- Fixed outer housing of a rolling wrist on an underwater arm.
- Datum: the front face of the arm tube's flange, on the axis.
- Arm side: a spigot 31.95 mm across enters 9 mm, with an O-ring at 4 to 6 mm. A union nut, M38 x 1, pulls the housing onto the flange; its thread reaches 8 mm and its 38.8 mm mouth 11 mm.
- Inside: a drive 31 mm across turns between 10 and 41 mm.
- Bearings: two 6804 (20 x 32 x 7 mm) at 44 to 51 and 59 to 66 mm. A 1 mm ring and a DIN 472 32 x 1.2 circlip hold them from behind.
- Front: a spindle neck 22.9 mm across has an O-ring (19.5 x 2 mm) at 69 to 71.7 mm. The turning head behind which it sits starts at 75.5 mm.
- Water, 15 bar outside, pushes the spindle in with 623 N.
- Another housing passes 30 mm above the axis.
- 100 a year.

Bearings, spigot and front seal must share one axis, or the seal runs eccentric. I give the spigot and both bearings the same 32 mm bore, and cut that bore, the 23 mm seal bore and the thread in one chucking from the rear.

The tube is 37 mm outside, so the wall is 2.5 mm. At the circlip groove it is 1.65 mm, where hoop stress is 17 MPa (1.5 x 18.5 / 1.65). The groove's shoulder carries the 623 N at about 7 MPa. Aluminium 6061 is ample for both, and black anodising protects it from the sea.

Both ends have a slow 20° lead-in, so that the O-rings slide home without being cut. The front ends at 74.5 mm, 1 mm short of the turning head.

A raised ring of 38.5 mm just ahead of the thread fits inside the nut's mouth; a second bead lies ahead of it.

The part in CadQuery (millimetres):

```python
"""Wrist tube. z runs forward from the back of the arm tube's flange, so the brief's datum, the flange's front face, lies at z = 3."""

import cadquery as cq

RAMP = 2.75  # length of a seal's 20 degree lead-in for each millimetre that it rises
ARM_FLANGE_T = 3
COLLAR_THREAD, COLLAR_THREAD_TO = 38, 11  # M38 x 1
WRIST_D = 37
WRIST_BORE = 32
WRIST_TO = 77.5
WRIST_BEARING_Z = (47, 62)
WRIST_BEARING_W = 7
WRIST_BEAD_D, WRIST_WAIST, WRIST_BEAD_TO = 38.5, (20, 34), 38  # a ring at the collar, and a bead ahead of it
SPINDLE_NECK = 23
SUPPORT_T = 1
INTERNAL_CIRCLIP_GROOVE = 33.7  # groove diameter
CIRCLIP_FACE, CIRCLIP_GROOVE_W = WRIST_BEARING_Z[0] - SUPPORT_T, 1.3


def profile(*path):
    """The half section (radius, z) of a turned piece."""
    return cq.Workplane("XZ").polyline(path).close()


def groove(r, root, start, end):
    return (r, start), (root, start), (root, end), (r, end)


WRIST_SHOULDER = WRIST_BEARING_Z[1] + WRIST_BEARING_W


def make_wrist_tube():
    r, crest, bore, bead, seal, lead = WRIST_D / 2, COLLAR_THREAD / 2, WRIST_BORE / 2, WRIST_BEAD_D / 2, SPINDLE_NECK / 2, 0.5
    outside = (
        (crest - 0.6, ARM_FLANGE_T), (crest, ARM_FLANGE_T + 0.6),
        *groove(crest, crest - 0.7, COLLAR_THREAD_TO, COLLAR_THREAD_TO + 2)[:3], (bead, COLLAR_THREAD_TO + 2),
        *groove(bead, r, *WRIST_WAIST), (bead, WRIST_BEAD_TO - 1), (r, WRIST_BEAD_TO),
        (r, WRIST_TO - 0.4), (r - 0.4, WRIST_TO),
    )
    inside = (
        (seal + lead, WRIST_TO), (seal, WRIST_TO - RAMP * lead), (seal, WRIST_SHOULDER + 0.5),
        (15, WRIST_SHOULDER + 0.5), (15, WRIST_SHOULDER), (bore, WRIST_SHOULDER),
        *groove(bore, INTERNAL_CIRCLIP_GROOVE / 2, CIRCLIP_FACE, CIRCLIP_FACE - CIRCLIP_GROOVE_W),
        (bore, ARM_FLANGE_T + RAMP * lead), (bore + lead, ARM_FLANGE_T),
    )
    return profile(*outside, *inside).revolve(360, (0, 0, 0), (0, 1, 0))


result = make_wrist_tube()
```
